- Houses a 150 A speed controller on top of a drone's arm. Datum: tube axis below the case's middle; x toward the motor, z up.
- Sits on a 50 mm tube. A clamp under it has M3 threads at x = ±25, y = ±32, with its top at z = 15.
- A metal lid, 106 x 56 mm, lies at z = 46; 2.9 mm tapping screws at x = ±49, y = ±24.
- The electronics are potted and hang from the lid: 84 x 44 mm, reaching down to z = 29.
- Power and signal come up through the tube near x = -22, in a 12 mm lead and a 3 mm one. The tube's slot there is 48 x 24 mm, centred on x = -22.
- A 2.5 mm lead from the arm's lamp comes up through the same slot, to a socket at x = -3.
- Three 6 mm motor leads, 6.2 mm apart, leave toward +x at about z = 33. They come with their plug on, 19 mm wide, 8 mm high and 24 mm long. The motor mount starts at x = 90.
- Rotor wash, damp, a hot board.
- 600 a year.

At 600 a year a mould pays for this shape, which would be slow to mill. PC-ABS V0 insulates and doesn't feed a fire if the board fails. Walls are 2.5 mm at the foot; 0.7 degrees of draft on both faces thins the sides to 1.8 mm at the rim.

The case is a tub with an open top. Its floor follows the tube, which leaves the electronics 1.5 mm of room at the middle and keeps the case low. A 44 x 20 mm slot in the floor lets the leads up past a plastic edge.

A duct, 21 mm wide inside and open toward the tube, covers the three motor leads and ends 5 mm short of the mount. Being open below, it lets the motor's plug in from under the case, and then settles over the leads on the arm.

Four ears, 8 mm thick, take the clamp's screws. The lid's screws cut into corner bosses with 2.1 mm pilot holes; the bosses are hollow from below, to avoid thick plastic and sink marks.

The model, in FreeCAD:

```python
"""Controller case. A tub whose floor follows the tube."""

import math

import FreeCAD as App
import Part
from FreeCAD import Vector

CLEAR = {3: 3.4, 4: 4.5, 8: 8.4}
DRAFT = 0.7
TUBE_D = 50
ESC_L = 106
ESC_W = 56
ESC_UNDER = 16
ESC_TOP = 46
ESC_WALL = 2.5
ESC_LID_HOLES = [(x, y) for x in (-49, 49) for y in (-24, 24)]
ESC_CLAMP_HOLES = [(x, y) for x in (-25, 25) for y in (-32, 32)]
ESC_EAR_R, ESC_EAR_T, ESC_BOSS_R, PILOT_HOLE, PILOT_DEPTH = 4.5, 8, 4, 2.1, 10
ESC_SLOT_X, ESC_SLOT_L, ESC_SLOT_W, DUCT_L, DUCT_W, DUCT_TOP = -22, 44, 20, 32, 26, 40
X = Vector(1, 0, 0)
Z = Vector(0, 0, 1)


def spread(height, taper):
    """How far a drafted wall leans inward over its height."""
    return height * math.tan(math.radians(taper))


def rectangle(x0, x1, width):
    return [(x0, -width / 2), (x1, -width / 2), (x1, width / 2), (x0, width / 2)]


def outline(corners, r, grow, z):
    """A wire through square corners, given counterclockwise, rounded by r and grown outward."""
    points = [Vector(x, y, z) for x, y in corners]
    bends = []
    for i, p in enumerate(points):
        a = (p - points[i - 1]).normalize()
        b = (points[(i + 1) % len(points)] - p).normalize()
        q = p + (a.cross(Z) + b.cross(Z)) * grow
        radius = r + a.cross(b).z * grow if r else 0
        middle = q + (b - a) * (radius * (1 - math.sqrt(0.5)))
        bends.append((q - a * radius, middle, q + b * radius))
    edges = []
    for i, bend in enumerate(bends):
        if r:
            edges.append(Part.Arc(*bend).toShape())
        edges.append(Part.LineSegment(bend[2], bends[(i + 1) % len(bends)][0]).toShape())
    return Part.Wire(edges)


def drafted(corners, r, z, height, taper=DRAFT):
    bottom = outline(corners, r, 0, z)
    top = outline(corners, r, -spread(height, taper), z + height)
    return Part.makeLoft([bottom, top], True, True)


def slot_wire(length, r, z):
    """A slot along x; length is between the centres of its ends."""
    c = length / 2
    return Part.Wire([
        Part.LineSegment(Vector(-c, -r, z), Vector(c, -r, z)).toShape(),
        Part.Arc(Vector(c, -r, z), Vector(c + r, 0, z), Vector(c, r, z)).toShape(),
        Part.LineSegment(Vector(c, r, z), Vector(-c, r, z)).toShape(),
        Part.Arc(Vector(-c, r, z), Vector(-c - r, 0, z), Vector(-c, -r, z)).toShape(),
    ])


def drafted_slot(length, r, z, height, taper=DRAFT):
    bottom = slot_wire(length, r, z)
    top = slot_wire(length, r - spread(height, taper), z + height)
    return Part.makeLoft([bottom, top], True, True)


def drafted_pins(r, z, height, places, taper=DRAFT):
    return [Part.makeCone(r, r - spread(height, taper), height, Vector(x, y, z)) for x, y in places]


def duct_way():
    """The way of the three phase leads: a channel, open toward the tube, out through the end wall."""
    start = ESC_L / 2 - ESC_WALL - 1
    corners = rectangle(start, start + DUCT_L + 10, DUCT_W - 2 * ESC_WALL)
    return drafted(corners, 0, ESC_UNDER, DUCT_TOP - ESC_WALL - ESC_UNDER)


def boss_cores():
    return drafted_pins(ESC_BOSS_R / 2, ESC_UNDER, ESC_TOP - PILOT_DEPTH - ESC_UNDER - 1.5, ESC_LID_HOLES)


# the room, stepped in at the corner bosses
xo, yo = ESC_L / 2 - ESC_WALL, ESC_W / 2 - ESC_WALL
xi, yi = ESC_L / 2 - 2 * ESC_BOSS_R, ESC_W / 2 - 2 * ESC_BOSS_R
room = [
    (-xi, -yo), (xi, -yo), (xi, -yi), (xo, -yi), (xo, yi), (xi, yi),
    (xi, yo), (-xi, yo), (-xi, yi), (-xo, yi), (-xo, -yi), (-xi, -yi),
]
floor = ESC_UNDER + ESC_WALL
hollow = drafted(room, 1.5, floor, ESC_TOP, -DRAFT)
hollow = hollow.makeFillet(1, [e for e in hollow.Edges if abs(e.CenterOfMass.z - floor) < 0.001])
hollow = hollow.cut(Part.makeCylinder(TUBE_D / 2 + ESC_WALL, ESC_L, Vector(-ESC_L / 2, 0, 0), X))

case = drafted(rectangle(-ESC_L / 2, ESC_L / 2, ESC_W), 4, ESC_UNDER, ESC_TOP - ESC_UNDER)
# ears
ear = drafted_slot(2 * abs(ESC_CLAMP_HOLES[0][1]), ESC_EAR_R, ESC_UNDER, ESC_EAR_T)
ear = ear.rotated(Vector(0, 0, 0), Z, 90)
for side in (-1, 1):
    case = case.fuse(ear.translated(Vector(side * abs(ESC_CLAMP_HOLES[0][0]), 0, 0)))
# duct
case = case.fuse(drafted(rectangle(ESC_L / 2 - DUCT_L, ESC_L / 2 + DUCT_L, DUCT_W), 0, ESC_UNDER, DUCT_TOP - ESC_UNDER))
case = case.removeSplitter()

for tool in [hollow, duct_way()] + boss_cores():
    case = case.cut(tool)
case = case.cut(Part.makeCylinder(TUBE_D / 2, 2 * ESC_L, Vector(-ESC_L / 2, 0, 0), X))
slot = drafted_slot(ESC_SLOT_L - ESC_SLOT_W, ESC_SLOT_W / 2, 0, ESC_TOP, -DRAFT)
case = case.cut(slot.translated(Vector(ESC_SLOT_X, 0, 0)))
for d, depth, places, top in (
    (PILOT_HOLE, PILOT_DEPTH, ESC_LID_HOLES, ESC_TOP),
    (CLEAR[3], ESC_EAR_T, ESC_CLAMP_HOLES, ESC_UNDER + ESC_EAR_T),
):
    for hole in drafted_pins(d / 2, top - depth, depth, places, -DRAFT):
        case = case.cut(hole)

result = case.removeSplitter()
Part.show(result)
```
